Needed 60 times a year: a part that closes the top of a hollow plastic pylon on a drone's tail and steadies an upright aluminium post inside it. With the post's axis as datum, the post is 22 mm in diameter and the pylon's inside is a streamlined shape from about 32 mm ahead to 17 mm behind, 29 mm across at its widest, beside the post. That is at the pylon's top edge; its leading edge slopes, and lies about 1 mm further ahead for each millimetre down. The motor on top of the post can push this part sideways with about 70 N at launch, and three motor leads of 3.2 mm each must come up through it ahead of the post without chafing.

The cap works in its own plane: it holds the post and passes the push to the pylon's skin. A flat piece of 3 mm plywood does that, glued to both. On the post it bears with 70 N / (22 × 3 mm) = 1.1 MPa, which plywood takes easily. The outline is irregular but flat, so it is laser-cut.

At its upper face it stays 0.15 mm clear of the skin, and it stays 0.1 mm clear of the post, all round, for glue. The laser cuts the edge square but the pylon's leading edge slopes, so at the cap's nose the gap widens to about 3 mm at the lower face. Thickened epoxy must fill it there. Beside the post less than 3 mm of wood remains. That is enough only because the skin is bonded along the edge.

Three 3.2 mm leads make a bundle of about 7 mm. They pass through a bought push-in bush in a 9.97 mm hole, so they never touch a cut edge. The hole lies 19.4 mm ahead of the post, which leaves 3.3 mm of wood between the two holes.

The part in CadQuery (millimetres):

```python
"""Pylon cap. Holds the top of the pivot post; the motor's leads come up through the hole ahead of it.

x runs aft from the aircraft's nose, so the post's axis lies at x = 905.4; z = 0 is the cap's lower face.
"""

import cadquery as cq

BEAD = 0.15  # bond line on a printed face or inside a formed shell
PLY = 3  # thickness of the plywood
GRIP = 0.03
SHELL = 1
PYLON = [(30, 776, 16.5), (138, 882, 15)]  # height, leading edge, half thickness
PYLON_THICKEST = 903
PYLON_END = 923
PYLON_TOP = 128
THRUST_CANT = 0.5
NACELLE = cq.Location((905, 0, 174), (0, -THRUST_CANT, 0))
POST_D = 22
LEAD_HOLE, LEAD_X = 10, 886  # the motor's leads come up through the pylon's cap


def pylon_wire(z, inset=0):
    """The pylon's level section at height z, drawn on the XY plane."""
    (z0, lead0, half0), (z1, lead1, half1) = PYLON
    share = (z - z0) / (z1 - z0)
    lead, half = lead0 + (lead1 - lead0) * share + inset * 1.5, half0 + (half1 - half0) * share - inset
    end = PYLON_END - inset
    points = [(lead, 0), ((lead + PYLON_THICKEST) / 2, half * 0.84), (PYLON_THICKEST, half), (end, 0)]
    return (
        cq.Workplane("XY")
        .spline(points, tangents=[(2, half * 1.2), (2, -half * 2.2)], parameters=[0, 1, 2, 3], scale=False)
        .mirrorX()
    )


post_x = (NACELLE * cq.Location((0, 0, PYLON_TOP - NACELLE.toTuple()[0][2]))).toTuple()[0][0]
cap = (
    pylon_wire(PYLON_TOP, SHELL + BEAD)
    .moveTo(post_x, 0)
    .circle(POST_D / 2 + 0.1)
    .moveTo(LEAD_X, 0)
    .circle((LEAD_HOLE - GRIP) / 2)
    .extrude(PLY)
)

result = cap
```
